Between a linear motor's coil unit and the carriage above it, one part has to set the running gap and let the motor's 90 W of heat through; 200 a year. Heights count from the top of the magnet track: the carriage's mounting face is 39.4 up, the coil unit is 38 high, and its face must run 0.9 above the track. The unit's iron back is 70 wide and 176 long; from its middle, six M5 screws pass at ±22 across and −56, 0 and 56 along, and two 4 mm dowels at −56 and 56 on the centreline. Magnets pull the unit away with up to 3.6 kN, all of it carried by the screws.

The heights leave 39.4 − 38 − 0.9 = 0.5 mm to fill. A separate sheet of that thickness keeps the gap adjustable: if a carriage or core comes out of tolerance, another gauge goes in and nothing is machined again.

It covers the whole iron back, 70 × 176, because most of the heat leaves that way. In brass the drop is 90 × 0.0005/(120 × 0.0123) = 0.03 K. A plastic shim of 0.2 W/m·K would add some 18 K to the winding. Brass is also easy to buy as foil of close thickness.

The sheet is laser-cut with 2 mm corners. The six holes are 5.5 and the two for the dowels 4.5, all free of their pins: the dowels locate the motor, and the clamped shim only has to lie flat.

CAD program (CadQuery, mm):

```python
"""Gap shim. z = 0 is its underside, on the coil unit's back, 38.9 above the magnet track."""

import cadquery as cq

CLEAR = {2: 2.4, 3: 3.4, 4: 4.5, 5: 5.5, 6: 6.6}
POLE_PITCH = 12
MAGNET_L = 70
SLOTS, POLES = 12, 14
SLOT_PITCH = POLES * POLE_PITCH / SLOTS
END_TOOTH_W = 4
CORE_L, CORE_W = SLOTS * SLOT_PITCH + 2 * END_TOOTH_W, MAGNET_L
KEY_Y = (-56, 0, 56)
KEY_SCREW_X = 22
SHIM_T = 0.5  # sets the gap of 0.9 over the magnet track
BOTH = (-1, 1)


def pairs(x, ys):
    """Places at both sides of the middle."""
    return [(s * x, y) for s in BOTH for y in ys]


shim = (
    cq.Workplane("XY")
    .rect(CORE_W, CORE_L)
    .extrude(SHIM_T)
    .edges("|Z")
    .fillet(2)
)
shim = shim.cut(
    cq.Workplane("XY")
    .pushPoints(pairs(KEY_SCREW_X, KEY_Y))
    .circle(CLEAR[5] / 2)
    .extrude(SHIM_T)
)
shim = shim.cut(
    cq.Workplane("XY")
    .pushPoints([(0, y) for y in KEY_Y[::2]])
    .circle(CLEAR[4] / 2)
    .extrude(SHIM_T)
)

result = shim
```
